Between the tip joint of a robot finger and its pressure-sensing fingertip lies a short strip that needs a soft grip surface, from about 7 to 14.9 mm beyond the joint's axis, where the sensor's skin begins. The pad sits on a flat bone face 5 mm to the palm side of the axis, held by two 1.6 mm screws with 1.3 mm high heads, 11 mm along and 5.9 mm to each side. The sensor board, 0.8 mm thick, reaches under it with a tongue 6 mm wide that starts 11.5 mm along and must be held down without rattling; a thousand are needed a year.

This small block does two jobs: it grips, and it clamps the sensor board's tongue. A soft material suits both, so it is injected in TPU.

The recess for the tongue is 6.8 mm wide but only 0.7 mm deep. The 0.8 mm board therefore stands 0.1 mm proud and squeezes the TPU when the screws are tightened. That holds it without play or a fastener of its own.

The block is 7.2 mm long, 18.3 mm wide and 4 mm thick. It ends 0.3 mm before the skin, so that it can't carry the sensor's load. Two shallow grooves make three grip ribs. The screw heads bear on 2.2 mm of material and lie 0.5 mm below the flat of the face; its rounded sides leave 0.4 mm over their middles and almost nothing at their outer edges. A firm grip on those sides presses the TPU down to the steel, so the surface isn't soft there as drawn. The heads must sit 0.5 mm deeper, on 1.7 mm of material, which leaves 0.5 mm even at their outer edges. Apart from the recess the back is flat, so the mould needs no slides.

The model, in FreeCAD:

```python
"""Distal pad."""

import FreeCAD as App
import Part
from FreeCAD import Vector
import math

PHALANX_FRONT = -7
DISTAL_SCREWS = [(-5.9, 11), (5.9, 11)]
DISTAL_HEAD = -7.2
TIP_FRONT = -5
THIN_BOARD = 0.8
Y = Vector(0, 1, 0)


def outline(*points):
    """A polygon through (u, v), or (u, v, radius) for a rounded corner."""
    corners = []
    for before, here, after in zip(points[-1:] + points[:-1], points, points[1:] + points[:1]):
        p = Vector(here[0], here[1], 0)
        if len(here) == 2:
            corners.append((p, None, p))
            continue
        u = (Vector(before[0], before[1], 0) - p).normalize()
        v = (Vector(after[0], after[1], 0) - p).normalize()
        half = u.getAngle(v) / 2
        leg = here[2] / math.tan(half)
        middle = p + (u + v).normalize() * (here[2] / math.sin(half) - here[2])
        corners.append((p + u * leg, middle, p + v * leg))
    edges = []
    for (a, m, b), (following, _, _) in zip(corners, corners[1:] + corners[:1]):
        if m is not None:
            edges.append(Part.Arc(a, m, b).toShape())
        edges.append(Part.LineSegment(b, following).toShape())
    return Part.Face(Part.Wire(edges))


z0, z1, half, face, rim, bevel = 7.4, 14.6, 9.3, -9, TIP_FRONT, 0.2


def section(inset):
    profile = outline(
        (inset - half, -3),
        (inset - half + 0.5, face + inset, 4.2 - inset),
        (half - inset - 0.5, face + inset, 4.2 - inset),
        (half - inset, -3),
    )
    profile.translate(Vector(0, 0, z0))
    return profile.extrude(Vector(0, 0, z1 - z0))


def pad_side():
    land = PHALANX_FRONT - 1.5
    points = [(rim, z0 + bevel), (PHALANX_FRONT, z0), (land, z0 + 0.05), (face - 0.5, z0 + 0.9),
              (face - 0.5, z1 - 0.9), (land, z1 - 0.05), (PHALANX_FRONT, z1), (rim, z1 - bevel)]
    wire = Part.makePolygon([Vector(-12, y, z) for y, z in points + points[:1]])
    return Part.Face(wire).extrude(Vector(24, 0, 0))


TONGUE_HALF, TONGUE_END = 3, 11.5


def tongue_recess():
    """Room for the tactile board's tongue, which the pad holds down."""
    depth = THIN_BOARD - 0.1
    u, v = TONGUE_HALF + 0.4, TONGUE_END - 0.3
    return Part.makeBox(2 * u, depth, 16 - v, Vector(-u, TIP_FRONT - depth, v))


ribs = round((z1 - z0) / 2.5)
pad = section(0)

# grooves
core = section(0.45)
for k in range(1, ribs):
    z = z0 + (z1 - z0) * k / ribs
    groove = Part.makeBox(24, PHALANX_FRONT + 0.4 + 12, 0.8, Vector(-12, -12, z - 0.4))
    pad = pad.cut(groove.cut(core))

pad = pad.common(pad_side())
pad = pad.cut(tongue_recess())

for x, z in DISTAL_SCREWS:
    at = Vector(x, DISTAL_HEAD, z)
    pad = pad.cut(Part.makeCylinder(3.3 / 2, 4, at, -Y))
    pad = pad.cut(Part.makeCylinder(1.8 / 2, 6, at, Y))

result = pad.removeSplitter()
Part.show(result)
```
